This panel closes the right front of a castored column: its roof edge, its front and the deck below. Patients sit before it, and staff wipe it daily. Datum: floor under the column's front; x right, y back, z up, in mm.

- Inside faces: roof z = 1267, front y = 0, deck z = 214.
- The panel on the left has a 70 mm cove between front and deck, and ends at x = 154.5 along the deck and the foot of the cove. There the two must line up with a narrow, even seam; above it, the column is open between them.
- It is joined for good to a side panel whose outer faces lie at x = 290.5, y = -361.5 and y = 336.5, with a vertical front corner of 51.5 mm radius.
- A frame rail supports the deck out to x = 165.
- The metal must be earthed by an M4 stud under the roof, near x = 220, y = 195.
- The machine is rolled by one person, so mass counts.
- Quantity: 20 a year.

One sheet runs from the roof over the front and down through the cove to the deck, so no joint crosses it to catch dirt. I choose 5052-H32, 1.5 mm thick. It bends without cracking and welds to the side panel. The strip is about 1,720 mm long and 135 mm wide, so it weighs 0.93 kg; steel of that thickness would weigh 2.7 kg.

The roof edge is a sharp bend of 1.5 mm inside radius. The cove is rolled to 70 mm to continue its neighbour. The left edge stands at x = 155.5 and leaves a 1 mm seam along the deck, whose edge rests on the frame rail. The right edge and the rounded front corner end flush with the side panel's outer faces, which gives an outside corner to weld and dress.

The only hole is 4 mm, at x = 220, y = 195, for a self-clinching earth stud that leaves no screw head on the roof.

The part in CadQuery (millimetres):

```python
"""Right face."""

import cadquery as cq

SHEET = 1.5
BEND_R = 1.5
HALF_WIDTH = 289
FRONT = -360
BACK = 335
DECK_Z = 214
ROOF_Z = 1267
CORNER_R = 50
COVE_R = 70
SEAM_X = 155
SEAM_GAP = 1
EARTH_D = 4
BOND_Y = 195
BOND_COVER = 220

edge, seam = HALF_WIDTH + SHEET, SEAM_X + SEAM_GAP / 2

piece = (
    cq.Workplane("YZ", origin=(seam, 0, 0))
    .moveTo(BACK + SHEET, ROOF_Z)
    .lineTo(BEND_R, ROOF_Z)
    .tangentArcPoint((0, ROOF_Z - BEND_R), relative=False)
    .lineTo(0, DECK_Z + SHEET + COVE_R)
    .tangentArcPoint((-SHEET - COVE_R, DECK_Z), relative=False)
    .lineTo(FRONT - SHEET, DECK_Z)
    .lineTo(FRONT - SHEET, DECK_Z + SHEET)
    .lineTo(-SHEET - COVE_R, DECK_Z + SHEET)
    .tangentArcPoint((-SHEET, DECK_Z + SHEET + COVE_R), relative=False)
    .lineTo(-SHEET, ROOF_Z - BEND_R)
    .tangentArcPoint((BEND_R, ROOF_Z + SHEET), relative=False)
    .lineTo(BACK + SHEET, ROOF_Z + SHEET)
    .close()
    .extrude(edge - seam)
    .edges("|Z and >X and <Y")
    .fillet(CORNER_R + SHEET)
    .faces(">Z")
    .workplane(origin=(BOND_COVER, BOND_Y, ROOF_Z + SHEET))
    .hole(EARTH_D)
)

result = piece
```
